A small camera tilts between two supports that stand on a plastic deck. Design the support; each product takes two, so 6,000 are needed a year.

- The pivot axis is horizontal, 5.4 mm above the deck. A shoulder screw, Ø4 × 2.5 long, enters from the outer side and turns in the support. It is fast in the camera's yoke.
- The support's inner face stands 0.5 mm from the yoke, and the same room is wanted under the screw's head.
- One M3 × 5 screw comes up through the 3.2 mm deck, 5.4 mm outward of the inner face and directly below the pivot axis. No nut can be held there.
- Above the pivot's height, moving parts sweep everything beyond 4.8 mm from the axis.
- Load when the motor stalls: 30 N along the deck, square to the pivot axis, with 22 N upward.
- The support may be fitted slightly askew and must not bind. Dry indoor air.

With 0.5 mm of room on each side, a 2.5 mm shoulder leaves 1.5 mm for the support. That suits a bent angle of DC01 sheet, laser-cut and then zinc-plated against rust.

The foot is tapped M3, since no nut can be held. Sheet of 1.5 mm gives three turns, and the 5 mm screw fills them with 0.3 mm to spare. The upright has a Ø4.1 eye, drilled for a true bore. A 0.3 mm chamfer on its outer side guides the shoulder in and shortens the bearing to 1.2 mm, so the angle can stand about 4° askew before it binds. The two loads make 37 N, so the pressure at stall is 37 / (4 × 1.2) = 8 MPa.

Both legs are 8.7 mm long and 6.4 mm wide, which leaves 0.85 mm of steel beside the eye even at the chamfer. With 0.8 mm corner radii, the top stays within 4.3 mm of the axis, clear of the moving parts.

CAD program (CadQuery, mm):

```python
"""Hinge angle."""

import cadquery as cq

ANGLE_LEG, ANGLE_W, ANGLE_T, ANGLE_HOLE, ANGLE_BEND_R, ANGLE_CORNER_R = 8.7, 6.4, 1.5, 5.4, 1, 0.8
M3 = 3
EYE_D, LEAD_IN = 4.1, 0.3


def foot_length(foot_hole):
    return foot_hole + ANGLE_LEG - ANGLE_HOLE


def angle(width, foot_hole, upright_hole, hole_height):
    """A bent steel angle with an M3 thread in its foot: three turns, which strip at about 1.7 kN."""
    foot = foot_length(foot_hole)
    return (
        cq.Workplane("XZ")
        .polyline([(0, 0), (foot, 0), (foot, ANGLE_T), (ANGLE_T, ANGLE_T), (ANGLE_T, ANGLE_LEG), (0, ANGLE_LEG)])
        .close()
        .extrude(width / 2, both=True)
        .edges(cq.selectors.NearestToPointSelector((ANGLE_T, 0, ANGLE_T)))
        .fillet(ANGLE_BEND_R)
        .edges(cq.selectors.NearestToPointSelector((0, 0, 0)))
        .fillet(ANGLE_BEND_R + ANGLE_T)
        .edges("(|Z and >X) or (|X and >Z)")
        .fillet(ANGLE_CORNER_R)
        .faces("<Z")
        .workplane(origin=(foot_hole, 0, 0))
        .hole(M3)
        .faces("<X")
        .workplane(origin=(0, 0, hole_height))
        .hole(upright_hole)
    )


result = (
    angle(ANGLE_W, ANGLE_HOLE, EYE_D, ANGLE_HOLE)
    .edges(cq.selectors.NearestToPointSelector((ANGLE_T, 0, ANGLE_HOLE)))
    .chamfer(LEAD_IN)
)
```
